One armature has to move four live contact leaves together, and this part joins them to it and insulates them. Volume is 100,000 a year.

Datum: the armature's pivot edge and its underside. The armature is 1.2 mm thick and 11 wide, with 1.6 holes 4.5 from the pivot and 2.8 either side of the middle. A 0.05 foil with the same holes lies under it. Below, a 7 mm magnet pole is centred 10 from the pivot and must stay clear.

The leaves are 2.4 x 0.25, at 4.4 pitch, with their mid-plane 3.38 above the datum. Each has a 1.0 hole 6 from the pivot. They must be free to bend from 9 outwards, and open for soldering from 3 inwards. Their contacts, at 21, push up with 0.13 N each.

Poles are at 250 V AC, and we want 3 mm of surface path between them. The coil below reaches 100 °C. The case is 18.5 wide inside.

Moulding the part round all four leaves sets their heights in one tool and needs no fasteners between live parts. PBT-GF30 V0 insulates and stays stiff beside a hot coil. Plastic fills the leaves' holes and anchors them.

The bar is 6 long, 17.8 wide and 2.2 thick, parted in the leaves' plane. Only 2.0 separates neighbouring leaves, so 0.8 walls stand between them, running 2 past the bar towards the contacts and back to the leaves' tails. The shortest path over a wall is 2 x √(0.6² + 0.975²) + 0.8 = 3.1.

Two feet hold the leaves 2.05 above the iron. Studs pass through armature and foil and are staked underneath, clear of the pole. The contacts try to tip the carrier about the feet's rear ends, 3.6 from the pivot: 4 x 0.13 x 17.4 / 0.9 = 10 N on two studs of 2.0 mm², or 2.5 MPa.

CAD program (CadQuery, mm):

```python
"""Carrier.

x = 0 is the armature's pivot edge, with the contacts towards -x.
z = 0 is the leaves' mid-plane, 3.38 above the armature's underside.
"""

from math import cos, radians, sin
import cadquery as cq

PLAY = 0.1
BLADE_T = 0.5
PITCH = 4.4
POLES = [(n - 1.5) * PITCH for n in range(4)]
BETWEEN = [-PITCH, 0, PITCH]
SUPPLY_Z = 6.4
COMMON_Z = SUPPLY_Z + 6.35
NO_Z = COMMON_Z + 6.3
NC_Z = NO_Z + 4.1
BARRIER_T = 0.8
WIRE_HOLE = 1
FIXED_H = 0.8
GAP = 0.35
LEAF_T, LEAF_W, TAIL = 0.25, 2.4, 0.2
MOVING_H = (NC_Z - NO_Z - BLADE_T - LEAF_T - GAP) / 2 - FIXED_H
POLE_Z = 17
STROKE = 1.9
SHIM = 0.05
ARMATURE_T = 1.2
STUDS, STUD_D = [(-4.5, -2.8), (-4.5, 2.8)], 1.5
CARRIER_X, CARRIER_L, CARRIER_W, CARRIER_T = -6, 6, 17.8, 2.2
LEAF_ROOT = CARRIER_X - CARRIER_L / 2
ARM = 21  # pivot to contacts, which travel 0.16 of relief, the gap and 0.19 of overtravel
KINK_X = LEAF_ROOT - 0.5
KINK = 1
TIP_RISE = (ARM + KINK_X) * sin(radians(KINK))
REST_Z = NC_Z - BLADE_T / 2 - FIXED_H - MOVING_H - LEAF_T / 2
LEAF_Z = (REST_Z - POLE_Z - ARM * sin(radians(STROKE))) / cos(radians(STROKE)) - TIP_RISE


def make_leaves():
    """The flat of each leaf, from the kink to the tail, with the hole that anchors it."""
    return (
        cq.Workplane("XY", origin=(0, 0, -LEAF_T / 2))
        .pushPoints([((KINK_X + TAIL) / 2, y) for y in POLES])
        .rect(TAIL - KINK_X, LEAF_W)
        .pushPoints([(CARRIER_X, y) for y in POLES])
        .circle(WIRE_HOLE / 2)
        .extrude(LEAF_T)
    )


staked = True

carrier = (
    cq.Workplane("XY", origin=(CARRIER_X, 0, 0))
    .box(CARRIER_L, CARRIER_W, CARRIER_T)
    .edges("|Z")
    .fillet(0.5)
)

# walls on both faces: 3 of creepage from pole to pole
barrier_l = TAIL - LEAF_ROOT + 2
barriers = (
    cq.Workplane("XY")
    .pushPoints([(TAIL - barrier_l / 2, y) for y in BETWEEN])
    .box(barrier_l, BARRIER_T, CARRIER_T)
)

feet = (
    cq.Workplane("XY")
    .pushPoints([(CARRIER_X, y) for _, y in STUDS])
    .rect(CARRIER_L - 1.2, 2.2)
    .extrude(ARMATURE_T - LEAF_Z)
    .edges("|Z")
    .fillet(0.5)
)

stud_plane = cq.Workplane("XY", origin=(0, 0, -LEAF_Z - SHIM))
studs = (
    stud_plane.pushPoints(STUDS)
    .circle((STUD_D + PLAY * staked) / 2)  # staking fills the holes
    .extrude(ARMATURE_T + SHIM)
)
head_r, head_h = (1.1, 0.5) if staked else (STUD_D / 2, 1.25)
heads = stud_plane.pushPoints(STUDS).circle(head_r).extrude(-head_h)

result = (
    carrier.union(barriers)
    .union(feet)
    .union(studs)
    .union(heads)
    .cut(make_leaves())
)
```
